A four-metre rotating brush must cross a floor rail at each end to reach its bearings. This piece is the narrow part that crosses: two per brush, 50 a year.

Datum is the end of the brush's core tube, outward positive. Two 9.5 mm discs in the core hold the piece, their outer faces at −231 and 0 mm; only the outer one is welded to the core. The rail lies between +85 and +175, and the brush's axis comes down to 37 mm above it. On the machine's right side a switch trip beside the rail, from +174 to +206, stands 5 mm higher than the rail. A bearing plate with a 36 mm slot starts at +270; the bearing's centre is at +297.

A 30 mm shaft stub enters from outside. Its inner end is at +85 on one side of the machine and +178 on the other. It is welded in at this piece's outer end. On the +178 side a V-belt drives it at +408, with 750 W at 3.05 m/s, and pulls it upward. Bending reaches 100 N·m and reverses with every turn, at 365 rpm. It is wet all day.

Rotating bending at a weld governs this piece: at 365 rpm it sees millions of cycles within weeks. I choose thick tube, 44.45 × 7.94 mm in S235, sawn to 514 mm. It runs from −250 mm, through both discs, to +264, which is 6 mm short of the bearing plate.

At the welded disc the section modulus is 7.15 cm³, so 100 N·m gives 14 MPa, a range of 28 MPa per turn. That is low enough for a fillet weld on a rotating part, but it should be proved by running. It holds only while paint keeps the water off, so the piece is painted after welding.

The stub's weld at +264 is worse off on the belt's side. 750 W at 3.05 m/s take 246 N, and a tight belt pulls with about twice that, 490 N. At 111 mm outside the bearing's centre that makes 54 N·m; half the brush's weight, some 210 N at 33 mm, adds 7 N·m. On the stub's 2.65 cm³ these 61 N·m give 23 MPa, a range of 46 MPa, and a plain fillet round a socket lasts only up to about 29 MPa. So the bore's mouth has a bevel of 6 mm at 45°, to be welded full, and the weld's toe on the stub is ground smooth: such a weld stands about 52 MPa. Its cap stands out by 3 mm, which leaves 3 mm to the bearing plate. The model below shows the bevel but no weld.

The tube's radius of 22 mm leaves 15 mm over the rail and 10 mm over the switch trip at the brush's lowest setting.

Its bore is 28.6 mm. I drill it to 30.16 mm for the stub, 182 mm deep. That takes the stub that reaches deeper with 3 mm to spare, so one piece serves both ends. The wall there is still 7.1 mm, of which the bevel leaves 1.1 mm at the very end.

The part in build123d (millimetres):

```python
"""Core neck. Its inner end is at z = 0, which is -250 mm from the brief's datum, and z points outward.

CORE_STUB_ENDS and CORE_NECK_X count from the machine's middle, where the core tube ends at 2020.
"""

from functools import cache
from build123d import *

CORE_STUB = 240
CORE_STUB_ENDS = (2345, 2438)
CORE_NECK, CORE_NECK_X = (44.45, 7.94), (1770, 2284)  # thin necks cross the rails
NECK_SOCKET = (30.16, CORE_NECK_X[1] - CORE_STUB_ENDS[0] + CORE_STUB + 3)  # drilled 1 3/16 inch for the stub: diameter, depth
NECK_BEVEL = 6  # at the socket's mouth, welded full round the stub
LOW = (Align.CENTER, Align.CENTER, Align.MIN)
UP = (0, 0, 1)
DOWN = (0, 0, -1)


def boss(d, length, along, *points, mode=Mode.ADD):
    with Locations(*[Plane(p, z_dir=along) for p in points]):
        Cylinder(d / 2, length, align=LOW, mode=mode)


def drill(d, depth, along, *points):
    boss(d, depth, along, *points, mode=Mode.SUBTRACT)


def round_tube(section, along, start, length):
    boss(section[0], length, along, start)
    drill(section[0] - 2 * section[1], length, along, start)


@cache
def make_core_neck():
    length = CORE_NECK_X[1] - CORE_NECK_X[0]
    with BuildPart() as neck:
        round_tube(CORE_NECK, UP, (0, 0, 0), length)
        drill(*NECK_SOCKET, DOWN, (0, 0, length))
        chamfer(neck.edges().group_by(Axis.Z)[-1].sort_by(SortBy.RADIUS)[0], NECK_BEVEL)
    return neck.part


result = make_core_neck()
```
